A power cable enters the sawn end of an aluminium tube on a vibrating drone, and the edge would chafe it. We need something to protect the cable there, 240 a year.

The tube is 30 mm outside and 27 mm inside. The cable bundle is 11 mm thick, but its plug, 15.5 x 8.2 mm in section, has to pass through as well. A 3 mm peg comes through the tube's top wall 10 mm in from the end. Its tip stops 11 mm from the tube's axis, and it may be used to hold your part. A mating plug stands 20 mm in front of the tube's end, and its wires need most of that space. No load beyond the cable's own movement.

The plug's diagonal is √(15.5² + 8.2²) = 17.5 mm, so I give the part a 20 mm bore. Both ends of that bore are rounded 2 mm, because this is where the cable rubs.

Nylon is kind to the cable's sleeve, and powder printing makes the rounded shape without a tool. The body is 26.7 mm across, 0.15 mm clear of the tube all round, and reaches 16 mm in. A flange 29.6 mm across and 2 mm thick covers the sawn edge and takes little of the wires' space.

The existing peg holds it: a 3.4 mm hole in the top side, 10 mm from the flange, takes the tip. The wall there is 3.35 mm, and the tip stops 1 mm short of the bore. No glue or extra screw is needed.

The model, in build123d:

```python
"""Mouth bush. Keeps the cable off the tube's sawn edge; the tube's peg holds it.
z = 0 is the tube's end and z runs into the tube; the tube's top side, with the peg, is at -x."""

from build123d import *

CLEAR = {3: 3.4, 4: 4.5, 5: 5.5}
LEAD_IN = 0.5
ARM_D = 30
CLAMP_R = (92, 130)
INNER_FROM = 82
INNER_WALL = 1.5
MOUTH_BUSH_L = 16
BUSH_FLANGE_D = 29.6
BUSH_FLANGE_T = 2
CABLE_BORE = 20
PRINT_PLAY = 0.3
UP = (Align.CENTER, Align.CENTER, Align.MIN)
DOWN = (Align.CENTER, Align.CENTER, Align.MAX)
CUT = Mode.SUBTRACT


def radial(angle, r, z, tilt=0):
    """A place on a wall whose z points out of it; tilt raises that direction."""
    return Rot(0, 0, angle) * Pos(r, 0, z) * Rot(0, 90 - tilt, 0)


ARM_PEG_Z = CLAMP_R[0] - INNER_FROM

with BuildPart() as bush:
    Cylinder(BUSH_FLANGE_D / 2, BUSH_FLANGE_T, align=DOWN)
    Cylinder((ARM_D - PRINT_PLAY) / 2 - INNER_WALL, MOUTH_BUSH_L, align=UP)
    chamfer(bush.edges().group_by(Axis.Z)[-1], LEAD_IN)
    Hole(CABLE_BORE / 2)
    fillet(bush.edges().filter_by(GeomType.CIRCLE).group_by(SortBy.RADIUS)[0], 2)
    with Locations(radial(180, 0, ARM_PEG_Z)):
        Cylinder(CLEAR[3] / 2, ARM_D, align=UP, mode=CUT)

result = bush.part
```
